This cover closes the top of a kettle and carries its knob. Heights are from the level ledge on which it rests.

- Ledge: stainless, flat from about 35 to 40 mm radius.
- Plug below: a 0.4 mm stainless ring whose flange is 73.8 mm across and lies 0.4 to 0.8 mm above the ledge. The two must become one piece, with no loose edge.
- Knob: a 24 mm ball with a flat foot 13.3 mm across, held by an M4 screw from below with a 9 mm washer. Its top stands 22 mm above its foot.
- Handle: 61 mm above the ledge. The lid must rise 22 mm before it slides out sideways.
- Pull at the knob: up to 25 N. Condensate should run off the top.
- Make 100,000 a year.

Under the handle there are 61 mm. The lift takes 22 and the knob another 22, which leaves 17 mm for the lid. I use 8 mm, so 9 mm stays free as it slides out.

The lid is drawn from 0.4 mm 304 and polished. Its top is crowned at 95 mm radius, which stiffens thin sheet against the pull and sheds water. In the middle a flat 14 mm across gives the knob's foot full support, with a 4.3 mm hole for the screw.

The edge does the joining. It is drawn with a hanging rim, which is then hemmed under the plug's flange and runs 2 mm inward. This holds the flange without welds, hides its cut edge, tucks the lid's own edge underneath and leaves a smooth fold 75 mm across to rest on the ledge.

CAD program (CadQuery, mm):

```python
"""Lid, with its rim already hemmed under the plug's flange."""

from math import asin, atan2, cos, degrees, radians, sin, sqrt
import cadquery as cq


def ray(length, angle):
    return cq.Vector(length * cos(radians(angle)), length * sin(radians(angle)))


THIN = 0.4  # sheet of the lid, and of the plug's flange in its fold
LID_R, LID_H, LID_FLAT, LID_CROWN_R = 37.5, 8, 7, 95
HEM = 2
LID_HOLE = 4.3
SIDE = "XZ"

hole = LID_HOLE

edge = cq.Vector(LID_R - 1.5 * THIN, 1.5 * THIN)

# the crown, from the flat to the rolled edge
crown_start = cq.Vector(LID_FLAT, LID_H)
crown_end = edge + ray(1.5 * THIN, 70)
chord = crown_end - crown_start
middle = 90 + degrees(atan2(chord.y, chord.x))
half = degrees(asin(chord.Length / 2 / LID_CROWN_R))
center = crown_start - ray(LID_CROWN_R, middle + half)

# the underside of the crown meets the underside of the flat
inner_r = LID_CROWN_R - THIN
inner_z = LID_H - THIN
inner_flat = center.x + sqrt(inner_r**2 - (inner_z - center.y) ** 2)

result = (
    cq.Workplane(SIDE)
    .moveTo(hole / 2, LID_H)
    .lineTo(LID_FLAT, LID_H)
    .threePointArc(center + ray(LID_CROWN_R, middle), crown_end)
    .threePointArc(edge + ray(1.5 * THIN, -10), (edge.x, 0))
    .lineTo(edge.x - HEM, 0)
    .lineTo(edge.x - HEM, THIN)
    .lineTo(edge.x, THIN)
    .threePointArc(edge + ray(0.5 * THIN, -10), edge + ray(0.5 * THIN, 70))
    .threePointArc(
        crown_end - ray(THIN, (70 + middle - half) / 2),
        crown_end - ray(THIN, middle - half),
    )
    .threePointArc(center + ray(inner_r, middle), (inner_flat, inner_z))
    .lineTo(hole / 2, inner_z)
    .close()
    .revolve(360, (0, 0, 0), (0, 1, 0))
)
```
